In a grab shell, an inner and an outer lever are welded round the same 90 mm cross tube, with 45 mm clear between them. The cylinder pushes only the inner lever, with 79.5 kN, 102 mm above the tube's axis when the grab is open and up to 170 mm above it as the grab shuts. The pivot is in the outer one, 60 mm away from mid-plane to mid-plane. The tube alone would have to carry all the twist and bending between them. We want a piece that stiffens this joint.

Take the tube's axis as datum. The pivot axis is 116.7 mm from it, and a 44 mm washer sits there, between the levers. On the side away from the pivot, a deck plate already starts at the top of the tube. The load comes on every closing. Four per grab, so 600 a year, welded in place.

The push gives the tube 79.5 × 0.060 = 4.8 kNm of bending and, at worst, 79.5 × 0.170 = 13.5 kNm of twist. A closed box between the levers shares both far better than a single rib would.

The brace is a U bent from one strip of 10 mm S355. It is 45 mm wide to fill the gap between the levers and 90 mm inside, so its legs lie against the top and bottom of the tube. One bent piece saves the two corner welds that three plates would need. The inside bend radius is 25 mm, 2.5 times the thickness, which the plate takes without cracking.

The closed end reaches 81 mm from the tube's axis and stays about 13 mm clear of the washer. The legs end level with the tube's axis; on top, the deck plate takes over there. An 8 mm vent in one leg lets hot gas out while the box is welded shut.

The model, in FreeCAD:

```python
"""Lever brace. A U that straddles the cross tube, drawn about the tube's axis and open toward +x."""

import FreeCAD as App
import Part
from FreeCAD import Vector

HEAVY_PLATE = 15
TUBE_D = 90
LEVER_INSIDE, LEVER_OUTSIDE = 56, 131  # from the grab's middle to the inner levers' inner faces and to the outer levers' outer faces; here along z
BRACE_T, BRACE_REACH, BRACE_R, BRACE_VENT_D, BRACE_VENT_AT = 10, 81, 25, 8, 15  # boxes each inner lever to the outer one beside it
INNER_LEVER_Y, OUTER_LEVER_Y = LEVER_INSIDE + HEAVY_PLATE / 2, LEVER_OUTSIDE - HEAVY_PLATE / 2
LINK_FORK = OUTER_LEVER_Y - INNER_LEVER_Y - HEAVY_PLATE


def rounded_block(reach, width, radius):
    """A block from x = -reach to 0, with its two upright edges at -reach rounded."""
    block = Part.makeBox(reach, width, LINK_FORK, Vector(-reach, -width / 2, -LINK_FORK / 2))
    corners = [e for e in block.Edges
               if abs(e.CenterOfMass.x + reach) < 1e-3 and abs(e.CenterOfMass.z) < 1e-3]
    return block.makeFillet(radius, corners)


brace = rounded_block(BRACE_REACH, TUBE_D + 2 * BRACE_T, BRACE_R + BRACE_T)
brace = brace.cut(rounded_block(BRACE_REACH - BRACE_T, TUBE_D, BRACE_R))
vent = Part.makeCylinder(BRACE_VENT_D / 2, TUBE_D, Vector(-BRACE_VENT_AT, 0, 0), Vector(0, -1, 0))
brace = brace.cut(vent)

result = brace
Part.show(result)
```
